Inside a robot's wrist, a short shaft carries the drive for the tool across the bending joint. It takes 28 N m at peak, in both directions, and runs in grease. We build 3,000 a year.

z runs along the shaft from the tool's axis:
- It drives a 37-tooth face gear at about 1.6:1. That gear's teeth lie 26.1 to 32.5 from the tool's axis, with their pitch plane 17.25 from the shaft's axis. The room there is 38 across.
- A drawn-cup needle bearing, 16 × 22 × 12 and without an inner ring, sits at z = 34.5 to 46.5. The shaft goes in through it, from the face gear's side.
- A ring gear drives the shaft through an internal spline, module 0.7, 20 teeth, 25°, between z = 53 and 73.5. The spline's teeth reach in to a bore of 13, and their square ends stop against the shaft's shoulder at z = 53. From z = 48 to 53 a plain bore of 16 centres the ring gear on the journal.
- A ball bearing, 12 × 28 × 8, at z = 74 to 82, must be clamped to the shaft with the ring gear. A shim, drawn 0.5 thick and ground to between 0.3 and 0.7, fills the gap between the two.

The needles run straight on this shaft, and its teeth carry 28 / 0.01725 = 1.6 kN, so both surfaces must be hard over a tough core. I use 16MnCr5, turned, cut and case-hardened, with the spline and the M4 thread stopped off so that they stay tough. The journal and the ball bearing's seat are ground after hardening.

37 teeth at 1.6:1 give 23. At module 1.5 that makes the 17.25 pitch radius, and a slightly short tooth brings the tips to 37.2, which clears the 38 room. The teeth are 6.4 wide, from 26.3 to 32.7.

From there nothing is thicker than the journal, so the shaft can slide through the needle bearing: journal 15.99, spline 15.4 over its tips, then 12 for the ball bearing. The spline's teeth are 11 long. Ahead of them a 12.2 neck with 0.3 mm fillets lets the cutter run out. It is the weakest place in twist: 16 × 28,000 / (π × 12.2³) = 79 MPa.

Those fillets are small for the ring gear's sake: its spline teeth reach in to 13, and must pass z = 62 and sit flat on the shoulder at 53. Fillets of 1 mm would rise to 14.2 across and foul them; 0.3 mm takes them to 12.8. Such sharp corners about double the stress in twist, to 160 MPa, which 16MnCr5 still bears in both directions.

The shaft stops at 81.5, half a millimetre inside the bearing's face, so an M4 screw and washer in its end clamp bearing and ring gear together.

CAD program (build123d, mm):

```python
"""Cross shaft."""

import math
from typing import NamedTuple
from build123d import *

PITCH = {3: 0.5, 4: 0.7, 5: 0.8, 6: 1, 8: 1.25, 10: 1.5, 12: 1.75}
X, Y, Z = Vector(1, 0, 0), Vector(0, 1, 0), Vector(0, 0, 1)
CUT = Mode.SUBTRACT
FIT = 0.02  # half of it comes off the diameter of the journal, which runs in the needles
LEAD_IN = 0.5
SHIM = 0.5


def polar(r, angle):
    return r * math.cos(math.radians(angle)), r * math.sin(math.radians(angle))


def level(axis, value):
    """The plane across an axis; its sketch runs in (y, z), (x, z) or (x, y)."""
    return {"X": Plane.YZ.offset(value), "Y": Plane.XZ.offset(-value), "Z": Plane.XY.offset(value)}[axis]


def spot(place, point):
    return (place * Pos(Vector(point))).position


def way(place, direction):
    return (spot(place, direction) - place.position).normalized()


class Holes(NamedTuple):
    """Like holes that start at the points at; out points out of the metal."""
    at: list
    out: Vector
    d: float
    depth: float
    thread: float = 0
    head: tuple = ()
    sink: float = 0
    through: bool = False
    reamed: bool = False
    fine: float = 0

    @property
    def pitch(self):
        return self.fine or PITCH[self.d]

    @property
    def drilled(self):
        return round(self.d - self.pitch + 0.001, 1) if self.thread else round(self.d - 0.2 * self.reamed, 1)

    def seen_from(self, place):
        return self._replace(at=[spot(place.inverse(), p) for p in self.at], out=way(place.inverse(), self.out))

    def threads(self):
        return [{"male": False, "d": self.d, "pitch": self.pitch, "from": p, "to": p - self.out * self.thread} for p in self.at if self.thread]


def tapped(at, out, d, length, through=False, fine=0):
    return Holes(at, out, d, length if through else length + 2 * PITCH[d], length, through=through, fine=fine)


class Spur(NamedTuple):
    module: float
    teeth: int
    pressure: float = 20
    shift: float = 0
    backlash: float = 0.05
    addendum: float = 1

    @property
    def radius(self):
        return self.module * self.teeth / 2

    @property
    def base(self):
        return self.radius * math.cos(math.radians(self.pressure))

    @property
    def tip(self):
        return self.radius + self.module * (self.addendum + self.shift)

    @property
    def root(self):
        return self.radius - self.module * (1.25 - self.shift)

    def half(self, r):
        """Half the angle that a tooth fills at a radius."""
        pressure, involute = math.radians(self.pressure), lambda a: math.tan(a) - a
        thick = (math.pi / 2 + 2 * self.shift * math.tan(pressure) - self.backlash / self.module) / self.teeth
        return math.degrees(thick + involute(pressure) - involute(math.acos(min(self.base / r, 1))))

    def twist(self, z):
        return 0


class Ring(NamedTuple):
    """A bearing or seal."""
    bore: float
    outside: float
    width: float
    rollers: bool = False
    floats: bool = False


CROSS_PINION, CROSS_PINION_OUT = Spur(1.5, 23, 25, backlash=0, addendum=0.9), (26.3, 32.7)
NEEDLE_BEARING_BORE = 16
CROSS_BEARING = Ring(12, 28, 8)
CROSS_BEARING_AT = 74
SPLINE = Spur(0.7, 20, 25, backlash=0.04)
SPLINE_AT = (62, 73)
CROSS_SHOULDER = 53


def outline(corners):
    """A sketch through corners (u, v) or (u, v, radius)."""
    points, ends = [Vector(c[:2]) for c in corners], []
    for k, c in enumerate(corners):
        p, r = points[k], c[2] if len(c) > 2 else 0
        a, b = (points[k - 1] - p).normalized(), (points[(k + 1) % len(points)] - p).normalized()
        half = math.radians(a.get_angle(b)) / 2
        ends.append((p + a * (r / math.tan(half)), p + (a + b).normalized() * (r / math.sin(half) - r), p + b * (r / math.tan(half))) if r else (p,))
    edges = [Edge.make_three_point_arc(*e) for e in ends if len(e) == 3]
    edges += [Edge.make_line(a[-1], b[0]) for a, b in zip(ends, ends[1:] + ends[:1]) if (a[-1] - b[0]).length > 1e-6]
    return Face(Wire(edges))


def rod(d, axis, start, end, *centres, mode=Mode.ADD, at=Location()):
    discs = [at * level(axis, start).location * Pos(c) * Face(Wire.make_circle(d / 2)) for c in centres or [(0, 0)]]
    extrude(discs, end - start, way(at, {"X": X, "Y": Y, "Z": Z}[axis]), mode=mode)


def chamfered(profile):
    """A profile's points; a third number is the chamfer at that corner."""
    points = []
    for k, c in enumerate(profile):
        p = Vector(c[:2])
        points += [p + (Vector(n[:2]) - p).normalized() * c[2] for n in (profile[k - 1], profile[(k + 1) % len(profile)])] if len(c) > 2 else [p]
    return [(round(p.X, 4), round(p.Y, 4)) for p in points]


def turned(profile, mode=Mode.ADD, at=Location()):
    """Revolves a profile of (radius, z) about z."""
    revolve(at * Plane.XZ.location * outline(chamfered(profile)), Axis(at.position, way(at, Z)), mode=mode)


def tube(bore, outside, start, end, mode=Mode.ADD, at=Location()):
    turned([(bore / 2, start), (outside / 2, start), (outside / 2, end), (bore / 2, end)], mode, at)


def drill(*groups, above=0.5):
    """Cuts groups of holes; a blind one ends in the drill's point."""
    for h in groups:
        r, core = h.d / 2, h.drilled / 2
        mouth = [(h.head[0] / 2, above), (h.head[0] / 2, -h.head[1]), (r, -h.head[1])] if h.head else [(h.sink / 2, above), (h.sink / 2, 0), (r, r - h.sink / 2)] if h.sink else [(r, above)]
        full = h.thread or h.depth - 0.5 * h.reamed
        end = [(r, -h.depth), (0, -h.depth)] if h.through else [*([(r, -full), (core, -full)] if core < r else []), (core, -h.depth), (0, -h.depth - 0.364 * core)]
        tool = Solid.revolve(Plane.XZ.location * outline([(0, above), *mouth, *end]), 360, Axis.Z)
        add([Plane(p, z_dir=h.out).location * tool for p in h.at], mode=CUT)


def spur_teeth(gear, start, end, mode=Mode.ADD):
    """Extrudes an involute wheel with a tooth on +x."""
    base, root = gear.base, gear.root
    radii = [max(root, base) + (gear.tip - max(root, base)) * (k / 4) ** 1.5 for k in range(5)]
    half = [gear.half(r) for r in radii]
    edges, step = [], 360 / gear.teeth
    for middle in (k * step for k in range(gear.teeth)):
        for side in (-1, 1):
            edges.append(Edge.make_spline([Vector(polar(r, middle + side * h)) for r, h in zip(radii, half)]))
            if base > root:
                edges.append(Edge.make_line(polar(root, middle + side * half[0]), polar(base, middle + side * half[0])))
        edges.append(Edge.make_three_point_arc(*(polar(gear.tip, middle + a) for a in (-half[-1], 0, half[-1]))))
        edges.append(Edge.make_three_point_arc(*(polar(root, middle + a) for a in (half[0], step / 2, step - half[0]))))
    extrude(Pos(0, 0, start) * Face(Wire(edges)), end - start, Z, mode=mode)


def relief(d, start, end, radius):
    """Cuts a tool's run-out with rounded corners into a shaft."""
    revolve(Plane.XZ.location * outline([(d / 2, start, radius), (d, start), (d, end), (d / 2, end, radius)]), Axis.Z, mode=CUT)


def cut_spur(gear, start, end):
    """Replaces a blank's rim by teeth."""
    tube(2 * gear.root - 0.1 * gear.module, 2 * gear.tip + 2, start, end, CUT)
    with BuildPart(mode=Mode.PRIVATE) as rim:
        spur_teeth(gear, start, end)
        rod(2 * gear.root - 0.3 * gear.module, "Z", start, end, mode=CUT)
    add(rim.part)


CROSS_END, CROSS_JOURNAL = CROSS_BEARING_AT + CROSS_BEARING.width, NEEDLE_BEARING_BORE - FIT / 2
CROSS_THREAD = tapped([Z * (CROSS_END - SHIM)], Z, 4, 9)
CROSS_SHAFT = [(0, CROSS_PINION_OUT[0]), (CROSS_PINION.tip, CROSS_PINION_OUT[0]), (CROSS_PINION.tip, CROSS_PINION_OUT[1]), (CROSS_JOURNAL / 2, CROSS_PINION_OUT[1]), (CROSS_JOURNAL / 2, CROSS_SHOULDER),
               (SPLINE.tip, CROSS_SHOULDER), (SPLINE.tip, SPLINE_AT[1]), (CROSS_BEARING.bore / 2, SPLINE_AT[1]), (CROSS_BEARING.bore / 2, CROSS_END - SHIM, LEAD_IN), (0, CROSS_END - SHIM)]
SPLINE_RELIEF = (12.2, CROSS_SHOULDER, SPLINE_AT[0], 0.3)  # diameter, from, to, fillet; the fillets stay inside the ring gear's bore of 13

with BuildPart() as shaft:
    turned(CROSS_SHAFT)
    relief(*SPLINE_RELIEF)
    cut_spur(SPLINE, *SPLINE_AT)
    drill(CROSS_THREAD)
    cut_spur(CROSS_PINION, *CROSS_PINION_OUT)

result = shaft.part
```
